- A loose cover for the top basket in a stirred tank, to keep the tissue cassettes in their places.
- Datum: the tank's floor. The basket's rim is at 125 mm and measures 173 x 177 mm. The tank is 176 x 180 mm inside, and its own rim is at 160 mm.
- The basket has four lanes running front to back, 43 mm apart, with dividers between them. Cassettes stand across the lanes: 40 mm wide, 6 thick and 28 high, with their tops at 119 mm.
- Liquid rises to 123 mm and is drained between steps.
- Staff take the cover out with one hand, without tools, before they lift the basket.
- Formalin, alcohols, xylene and wax at 65 °C.
- Annual quantity: 400.

Only 1.5 mm separates the basket from the tank on each side, so fingers can't reach the cover's edge. It has to be picked up through its own openings.

The cover is a flat plate of 173 x 177 mm, the size of the basket, so it rests on the rim and the tank walls keep it in place. Four slots, 150 x 20 mm, run along the lanes. They admit a finger and let splashes drip back, since the cover lies 2 mm above the liquid. They are half as wide as a cassette, so one standing across its lane can't rise through. The 23 mm bars between the slots lie over the dividers.

It is laser-cut from 1.52 mm 316, which stands all the liquids. The slots take away 38% of the area and leave 29 cm³ of steel, about 230 g. That weight holds the cover down, so there is no clip to undo or to trap wax.

Fingers lift the cover by the edges of the slots, and edges left sharp from the laser can cut a glove or the skin. So the outline and all four slots have their edges broken by 0.3 mm on both faces, which leaves 0.92 mm of the thickness straight.

The model, in CadQuery:

```python
"""Basket cover. z = 0 is its underside, 125 mm above the tank's floor; the lanes run along y."""

import cadquery as cq

T_WIRE = 0.76
T_SKIN = 1.52
TANK_W = 176
TANK_L = 180
BASKET = (TANK_W - 3, TANK_L - 3, 35)
LANES = 4
EDGE_BREAK = 0.3  # fingers lift the cover by its slots

LANE = (BASKET[0] - T_WIRE) / LANES

cover = (
    cq.Workplane("XY")
    .box(BASKET[0], BASKET[1], T_SKIN, centered=(True, True, False))
    .edges("|Z")
    .fillet(4)
    .faces(">Z")
    .workplane(origin=(0, 0, T_SKIN))
    .rarray(LANE, 1, LANES, 1)
    .slot2D(150, 20, 90)
    .cutThruAll()
    .faces("|Z")
    .edges()
    .chamfer(EDGE_BREAK)
)

result = cover
```
